Job: keep a roller's bearing at its distance from the plate that holds the axle, on a small climbing robot. The datum is the outer face of the bearing, a 608 whose inner ring is 12.5 mm across at its face; a lip seal lies outside that. The plate's face is 8.5 mm away. The axle between them measures 7.95 mm. A disc with an 18 mm bore turns with the roller round the first 2 mm. Tightening the axle's end clamps the whole stack; allow 6 kN. Dry outdoor air. Yearly need: 360.

This is a plain ring, turned from 6061-T6 bar. Its length is the gap itself, 8.5 mm, because it sets where the roller stands between its plates.

The outside is 11 mm. That stays on the 12.5 mm inner ring, so the spacer never rubs the seal, and it leaves 3.5 mm all round to the turning disc. The bore is 8.2 mm, a loose fit on the axle, since the end faces do the work and not the bore.

The ring's section is π/4 × (11² − 8.2²) = 42 mm². Under 6 kN that makes 142 MPa, below the alloy's yield, so steel isn't needed. Bare aluminium lasts well enough in dry outdoor air.

The model, in CadQuery:

```python
"""Short spacer."""

import cadquery as cq

DISH_X = 41
SPACER_D, SPACER_BORE = 11, 8.2  # the bore
CHEEK_X = 49.5  # the plate's face, from the roller's middle
BEARING_X = DISH_X  # outer faces of the bearings
height = CHEEK_X - BEARING_X

result = (
    cq.Workplane("XY")
    .circle(SPACER_D / 2)
    .circle(SPACER_BORE / 2)
    .extrude(height)
)
```
